Each wing of a drone needs a spar ahead of its control flap, to close the section and carry the flap's hinges. That makes 120 a year.

Measure along the hinge line from the inner edge of the flap's opening in the wing, outboard positive. The flap itself starts 1.9 mm further out. The spar runs from the root fitting at -267 mm to the winglet at 509 mm. The wing's ribs end 11 mm ahead of the hinge line. The flap's round nose has a radius of 7.2 mm at its inner end and 5.1 at its outer end, and must turn freely.

Inside the skins there is 8.7 mm above the hinge line and 9.5 below at the root end, 6.1 and 5.3 at the outer end. Both skins are glued to the spar.

Three hinge lugs come through from ahead at 30, 255 and 480 mm, centred on the hinge line. Their stems are 6 mm wide and 5.5 high, their heads 16 x 9.5 mm. If the servo stalls, it pushes or pulls the flap with 44 N.

Only 11 mm lies between the ribs and the hinge line, and the flap's nose takes up to 7.2 of it. A 3 mm sheet against the ribs leaves 0.8 mm of running gap at the tightest place.

Plywood suits this. It glues to both skins and to the lugs, and a laser cuts the tapering outline and the slots together. The spar is about 777 mm long, 18 mm high at the root and 11 mm at the tip, and follows the skins.

The three slots are 6.2 x 5.7 mm, 0.2 mm larger than the stems, so that the lugs can be lined up on the hinge line while the glue is wet. Each lug's head bears on the front face, and a backward pull of 44 N presses it against the wood instead of peeling the glue.

At the outermost slot a little under 3 mm of wood remains below and just over 3 mm above. For that reason I cut no lightening holes.

The model, in FreeCAD:

```python
"""Rear spar. y runs outboard along the hinge line from the brief's zero, and z = 0 is the hinge line's height; x = 0 is the middle of the sheet, 9.5 mm ahead of the hinge line."""

import math
import FreeCAD as App
import Part
from FreeCAD import Vector

SKIN = 0.7
BOND, GLUE = 0.08, 0.1  # half the bond line between two skins; the bond line under a skin
INSIDE = SKIN + GLUE
EDGE_LAND = 0.45  # each skin's thickness at the trailing edge
PLY, SLOT_PLAY = 3, 0.2
BODY_STEP = 25
BODY_ROWS = [(0, 975, 65, 69), (8, 912, 63, 68), (24, 830, 59, 64), (50, 774, 52, 57), (85, 734, 44, 47), (125, 708, 37, 36),
             (166, 692, 33, 29), (200, 684, 31, 25), (228, 681, 30, 23), (248, 685, 29, 22), (262, 692, 28, 22)]
ROOT_X = 200
POD_FORM = {1: (0.5, 0.35), -1: (0.5, 0.2)}  # power of the run-out and taper of the centre section's upper and lower side
FOIL_FORM = {1: (1.1, 0.15), -1: (0.9, 0)}  # the same for the wing, whose camber is reflexed
LE_SWEEP, TE_SWEEP = 28.4, 14.7
TIP_X, TIP_HEIGHT, TIP_DEPTH = 826, 14, 9
SKIN_START = 4
SKIN_END = 764
SPIGOT = 12
ELEVON_START = 271
ELEVON_CHORD = 56
HINGE_SWEEP = 16
REAR_SPAR_V = -11
KNUCKLES = (30, 255, 480)
KNUCKLE = 6
KNUCKLE_HEIGHT = 5.5


def cos(a):
    return math.cos(math.radians(a))


def tan(a):
    return math.tan(math.radians(a))


def faired(rows, x):
    """The row at x on smooth curves through rows whose first value is their station."""
    k = max(0, min(len(rows) - 2, sum(r[0] <= x for r in rows) - 1))
    before, a, b, after = rows[max(k - 1, 0)], rows[k], rows[k + 1], rows[min(k + 2, len(rows) - 1)]
    h = b[0] - a[0]
    t = (x - a[0]) / h
    return [(1 + 2 * t) * (1 - t) ** 2 * a[i] + t * t * (3 - 2 * t) * b[i] + h * t * (1 - t) ** 2 * (b[i] - before[i]) / (b[0] - before[0])
            + h * t * t * (t - 1) * (after[i] - a[i]) / (after[0] - a[0]) for i in range(1, len(a))]


def body_lines(x):
    """Leading edge, trailing edge, height, depth, and how far the section has turned from the wing's into the centre's."""
    rows = [(k * BODY_STEP, *BODY_ROWS[abs(k)]) for k in range(-1, len(BODY_ROWS))]
    return (*faired(rows, abs(x)), cos(90 * min(abs(x) / ROOT_X, 1)) ** 2)


def wing_lines(x):
    le, te, height, depth, _ = body_lines(ROOT_X)
    return le + x * tan(LE_SWEEP), te + x * tan(TE_SWEEP), height + (TIP_HEIGHT - height) * x / TIP_X, depth + (TIP_DEPTH - depth) * x / TIP_X, 0


def surface_z(lines, x, y, side):
    """Height of the outside above (side 1) or below (side -1) the parting plane."""
    le, te, height, depth, pod = lines(x)
    power, taper = (w + (c - w) * pod for w, c in zip(FOIL_FORM[side], POD_FORM[side]))
    form = lambda s: math.sqrt(s) * ((1.004 - s) ** power - 0.004 ** power) * (1 - taper * s)
    s = min(max((y - le) / (te - le), 0), 1)
    return side * (BOND + (height if side > 0 else depth) * form(s) / form(1 / 3) + EDGE_LAND * math.sqrt(s))


def under_skin(lines, x, y, side, inset=INSIDE):
    """Height of what is bonded under the skin."""
    slopes = [surface_z(lines, x + dx, y + dy, side) - surface_z(lines, x - dx, y - dy, side) for dx, dy in ((0.5, 0), (0, 0.5))]
    return surface_z(lines, x, y, side) - side * inset * math.hypot(1, *slopes)


def spline(points):
    curve = Part.BSplineCurve()
    curve.interpolate(points)
    return curve.toShape()


def profile(stations, height):
    """The face of a rib or frame between the skins, cut square at both ends; height(station, side)."""
    upper, lower = ([Vector(0, s, height(s, side)) for s in stations] for side in (1, -1))
    return Part.Face(Part.Wire([spline(upper), Part.LineSegment(upper[-1], lower[-1]).toShape(),
                                spline(lower[::-1]), Part.LineSegment(lower[0], upper[0]).toShape()]))


def spaced(a, b, count):
    return [a + (b - a) * k / count for k in range(count + 1)]


def hinge_y(x, v=0.0):
    """Where a line that lies v behind the elevon's hinge crosses the wing station x."""
    return wing_lines(ELEVON_START)[1] - ELEVON_CHORD + (x - ELEVON_START) * tan(HINGE_SWEEP) + v / cos(HINGE_SWEEP)


ELEVON = App.Placement(Vector(ELEVON_START, hinge_y(ELEVON_START), 0), App.Rotation(Vector(0, 0, 1), HINGE_SWEEP))


def make_rear_spar():
    """From the root rib to the winglet; it carries the elevon."""
    start, end = ((x - ELEVON_START) / cos(HINGE_SWEEP) + REAR_SPAR_V * tan(HINGE_SWEEP) for x in (SKIN_START + SPIGOT + 1, SKIN_END - 0.5))

    def height(u, side):
        p = ELEVON.multVec(Vector(u, REAR_SPAR_V + PLY, 0))
        return under_skin(wing_lines, p.x, p.y, side, INSIDE - 0.05)

    face = profile(spaced(start, end, 6), height)
    front, back = (face.extrude(Vector(x, 0, 0)) for x in (-PLY / 2, PLY / 2))
    spar = front.fuse(back).removeSplitter()

    width, depth = KNUCKLE + SLOT_PLAY, KNUCKLE_HEIGHT + SLOT_PLAY
    slots = [Part.makeBox(PLY + 2, width, depth, Vector(-PLY / 2 - 1, u - width / 2, -depth / 2)) for u in KNUCKLES]
    return spar.cut(slots)


result = make_rear_spar()
Part.show(result)
```
